- Fixed base and twin cylinder of a small air slide; 3,000 a year.
- Datum: rear face x 0, centreline y 0, base z 0. Front face at x 64.5.
- Two pistons for 8 mm bores on y ±7.5, z 6.5; their seals run from x 12 to 46.
- Rear caps, 8.35 mm with 8.85 mm flanges, end at x 8.1. Front covers, 7.92 mm from x 52 and 8.92 mm from x 55.6, with supports end at x 61.6. All are held by 9 mm bore circlips.
- Rail, 12.8 mm wide, seated at z 13; M3 screws from below at x 25, 44, 61.
- Machine screws on y 0 at x 13, 33, 53: M4 from below or M3 from above. Dowels of 3 mm at x 33, 53, y -15.5.
- M5 ports at y -20, x 9.5 and 48.5.
- 4 mm round switches along the far side.
- Table passes at z 14; its lips, outboard of y ±18.5, at z 13.5.
- Stop brackets bolt on with M3 screws: to the rear face at y -15.5 and 0, z 3.5 and 10; to the port side, 7 mm wide, at x 59.5, z 4 and 10.5. Blows reach 232 N.
- Air 0.7 MPa, proof 1.05.

Switch grooves along the whole length call for an extrusion, so I use 6063-T6, sawn, machined and anodised. The keyholes are 4.2 mm with a 3.2 mm slit. The bores are honed before anodising and polished after it.

One 1.8 mm drilling from each port's floor crosses the near bore into the far one, so nothing needs plugging. The rear one is moved back to x 8.4, which leaves 1.7 mm to the first M4 thread. It opens into an 8.5 mm chamber that ends at x 9.8, so the seals go in clear of its edges.

The bores leave 1.5 mm to the M4 threads. At proof the thinnest pressurised wall, 1.27 mm between chamber and switch groove, sees 1.05 × 4.25/1.27 = 3.5 MPa. The port-side edge steps down to z 13 under the table's lip. A notch 0.8 mm deep backs up the side bracket's screws at each blow.

The part in CadQuery (millimetres):

```python
"""Body."""

import math
import cadquery as cq


class Thread:
    def __init__(self, d, pitch, drill, mouth, clear):  # mouth: across the lead-in; clear: the screw's through hole
        self.d = d
        self.pitch = pitch
        self.drill = drill
        self.mouth = mouth
        self.clear = clear


M3 = Thread(3, 0.5, 2.5, 3.4, 3.4)
M4 = Thread(4, 0.7, 3.3, 4.5, 4.5)
M5 = Thread(5, 0.8, 4.2, 5.6, 5.5)
CHIP_ROOM = 1.6  # pitches of drilled hole under a blind thread
DRILL_POINT = 118
EDGE = 0.2  # broken edges
LEAD_IN = 0.3
WIDTH = 40
SIDES = (-1, 1)
BODY_L, BODY_H, BODY_FAR = 64.5, 13.5, 17
BODY_R = 0.5
SEAT_Z, SEAT_PLAY = 13, 0.05  # the rail's seat
LEDGE_W = 2  # the port side steps down under the table's lip
BORE_D, BORE_Y, BORE_Z = 8, 7.5, 6.5
MOUTH_D, MOUTH_FRONT, MOUTH_REAR = 9, 9.1, 3.5  # counterbores for rod covers and head caps
CHAMBER_D, CHAMBER_L = 8.5, 9.8  # seats a head cap; wider than a piston seal, which thus goes in clear of the rear passage's edges
BORE_LEAD = 0.25  # 30 degree lead-in for the seals
CLIP_GROOVE_D, CLIP_GROOVE_W = 9.4, 0.9  # DIN 472, bore 9
SWITCH_D, SWITCH_Y, SWITCH_ZS, SWITCH_SLIT = 4.2, 14.5, (3.5, 9.5), 3.2  # keyhole grooves for 4 mm round switches
FLUTE_W, FLUTE_H, BORE_WALL = 7, 1, 1.9  # two flutes in the base
PORT_XS, PORT_DEPTH = (9.5, 48.5), 5  # M5 x 0.8 air ports: the rear one extends, the front one retracts
PASSAGE_D = 1.8  # from each port's flat floor through the near bore into the far one
PASSAGE_BACK = 1.1  # the rear one lies behind its port's middle, away from the first mounting thread
MOUNT_XS, MOUNT_DEPTH = (13, 33, 53), 8  # M4 from below, or M3 screws from above
DOWEL_D, DOWEL_SLOT, DOWEL_DEPTH = 3, 4, 3  # for ISO 8734 pins of 3
BASE_DOWEL_Y = -15.5
RAIL_SCREW_XS = (25, 44, 61)
RAIL_SCREW_SINK = 3.3
M3_SINK_D = 6
NOTCH, NOTCH_PLAY = 0.8, 0.1  # the side bracket is let into the body, which backs up its screws at each blow
STOP_THREAD = 5.3  # for the screws of bracket and stop plate
RAIL_W = 12.8
END_PLAY = 0.2  # between a cover or cap and its shoulder, when the air has pushed it out against its circlip
COVER_NOSE, COVER_FLANGE = 3.6, 3
SUPPORT_L = 3
CAP_FLANGE = 1
CLIP_T = 0.8
BRACKET_X = 59.5
BRACKET_T = 7
BRACKET_SCREW_ZS = (4, 10.5)
REAR_SCREW_YS = (-15.5, 0)
REAR_SCREW_ZS = (3.5, 10)
NOTCH_Y = -WIDTH / 2 + NOTCH
COVER_X = BODY_L - MOUTH_FRONT + END_PLAY - COVER_NOSE
SUPPORT_X = COVER_X + COVER_NOSE + COVER_FLANGE
CAP_X = MOUTH_REAR - END_PLAY - CAP_FLANGE
CLIP_GROOVE_XS = (CAP_X - CLIP_T, SUPPORT_X + SUPPORT_L + CLIP_T - CLIP_GROOVE_W)
PORTS = [(x, -WIDTH / 2, BORE_Z) for x in PORT_XS]
PORT_FLOOR = PORT_DEPTH + CHIP_ROOM * M5.pitch
PASSAGES = [(x - back, y + PORT_FLOOR, z) for (x, y, z), back in zip(PORTS, (PASSAGE_BACK, 0))]
BODY_BRACKET_HOLES = [(BRACKET_X, NOTCH_Y, z) for z in BRACKET_SCREW_ZS]
BODY_REAR_HOLES = [(0, y, z) for y in REAR_SCREW_YS for z in REAR_SCREW_ZS]
DOWN = (0, 0, -1)
REAR = (-1, 0, 0)
NEAR = (0, -1, 0)


def point_height(d):
    return d / 2 / math.tan(math.radians(DRILL_POINT / 2))


def hole(body, points, way, steps, pointed=False):
    """Cut round holes whose mouths look this way; steps are (diameter, depth) from the mouth down."""
    d, depth = steps[-1]
    if pointed:
        depth += point_height(d)
    profile = [(0, 0)] + [(d / 2, -z) for d, z in steps] + [(0, -depth)]
    tool = cq.Workplane("XZ").polyline(profile).close().revolve(360, (0, 0, 0), (0, 1, 0)).val()
    for p in points:
        body = body.cut(cq.Workplane(obj=tool.moved(cq.Plane(origin=p, normal=way).location)))
    return body


def tap(thread, depth, drill_depth):
    """The steps of a thread with its lead-in, and the drilled hole under it."""
    return [
        (thread.mouth, 0),
        (thread.d, (thread.mouth - thread.d) / 2),
        (thread.d, depth),
        (thread.drill, depth),
        (thread.drill, drill_depth),
    ]


def body_section():
    step = BODY_H - SEAT_Z
    ledge, seat = -WIDTH / 2 + LEDGE_W, (RAIL_W + SEAT_PLAY) / 2
    return [(-WIDTH / 2, 0), (BODY_FAR, 0), (BODY_FAR, BODY_H), (seat + LEAD_IN, BODY_H), (seat, BODY_H - LEAD_IN), (seat, SEAT_Z),
            (-seat, SEAT_Z), (-seat, BODY_H - LEAD_IN), (-seat - LEAD_IN, BODY_H), (ledge + step, BODY_H), (ledge, SEAT_Z),
            (-WIDTH / 2 + step, SEAT_Z), (-WIDTH / 2, SEAT_Z - step)]


switch_grooves = cq.Workplane("YZ").pushPoints([(SWITCH_Y, z) for z in SWITCH_ZS]).circle(SWITCH_D / 2).extrude(BODY_L)
switch_slits = (
    cq.Workplane("YZ")
    .pushPoints([(SWITCH_Y + SWITCH_D / 2, z) for z in SWITCH_ZS])
    .rect(SWITCH_D, SWITCH_SLIT)
    .extrude(BODY_L)
)
body = (
    cq.Workplane("YZ")
    .polyline(body_section())
    .close()
    .extrude(BODY_L)
    .cut(switch_grooves)
    .cut(switch_slits)
    .edges("|X")
    .filter(lambda e: e.Center().y > SWITCH_Y or e.Center().z < 0.01)
    .fillet(BODY_R)
)

# the flutes follow the bores' walls
flute = (
    cq.Workplane("YZ", origin=(0, BORE_Y, 0))
    .polyline([(-FLUTE_W / 2, 0), (FLUTE_W / 2, 0), (FLUTE_W / 2 - FLUTE_H, FLUTE_H), (-FLUTE_W / 2 + FLUTE_H, FLUTE_H)])
    .close()
    .extrude(BODY_L)
    .cut(cq.Workplane("YZ", origin=(0, BORE_Y, BORE_Z)).circle(BORE_D / 2 + BORE_WALL).extrude(BODY_L))
)
body = body.cut(flute).cut(flute.mirror("XZ"))

seal_lead = BORE_LEAD / math.tan(math.radians(30))
front_shoulder = BODY_L - MOUTH_FRONT
body = hole(body, [(0, s * BORE_Y, BORE_Z) for s in SIDES], REAR, [
    (MOUTH_D + 2 * LEAD_IN, 0),
    (MOUTH_D, LEAD_IN),
    (MOUTH_D, MOUTH_REAR),
    (CHAMBER_D, MOUTH_REAR + seal_lead),
    (CHAMBER_D, CHAMBER_L),
    (BORE_D, CHAMBER_L + seal_lead),  # honed, and polished after anodising, to Ra 0.4
    (BORE_D, front_shoulder - seal_lead),
    (BORE_D + 2 * BORE_LEAD, front_shoulder),
    (MOUTH_D, front_shoulder),
    (MOUTH_D, BODY_L - LEAD_IN),
    (MOUTH_D + 2 * LEAD_IN, BODY_L),
])
body = hole(body, [(x, s * BORE_Y, BORE_Z) for s in SIDES for x in CLIP_GROOVE_XS], REAR,
            [(CLIP_GROOVE_D, 0), (CLIP_GROOVE_D, CLIP_GROOVE_W)])

body = hole(body, PORTS, NEAR, tap(M5, PORT_DEPTH, PORT_FLOOR))
body = hole(body, PASSAGES, NEAR, [(PASSAGE_D, 0), (PASSAGE_D, WIDTH / 2 + BORE_Y - PORT_FLOOR)])

notch = cq.Workplane("XY", origin=(BRACKET_X, NOTCH_Y - NOTCH / 2, 0)).box(
    BRACKET_T + NOTCH_PLAY, NOTCH, BODY_H, centered=(True, True, False)
)
body = body.cut(notch)
stop_tap = tap(M3, STOP_THREAD, STOP_THREAD + CHIP_ROOM * M3.pitch)
body = hole(body, BODY_BRACKET_HOLES, NEAR, stop_tap, pointed=True)
body = hole(body, BODY_REAR_HOLES, REAR, stop_tap, pointed=True)

body = hole(body, [(x, 0, 0) for x in MOUNT_XS], DOWN, tap(M4, MOUNT_DEPTH, BODY_H))
body = hole(body, [(x, 0, 0) for x in RAIL_SCREW_XS], DOWN, [
    (M3_SINK_D + 2 * EDGE, 0),
    (M3_SINK_D, EDGE),
    (M3_SINK_D, RAIL_SCREW_SINK),
    (M3.clear, RAIL_SCREW_SINK),
    (M3.clear, BODY_H),
])

body = hole(body, [(MOUNT_XS[2], BASE_DOWEL_Y, 0)], DOWN, [(DOWEL_D, 0), (DOWEL_D, DOWEL_DEPTH)])
dowel_slot = cq.Workplane("XY", origin=(MOUNT_XS[1], BASE_DOWEL_Y, 0)).slot2D(DOWEL_SLOT, DOWEL_D).extrude(DOWEL_DEPTH)
body = body.cut(dowel_slot)

result = body
```
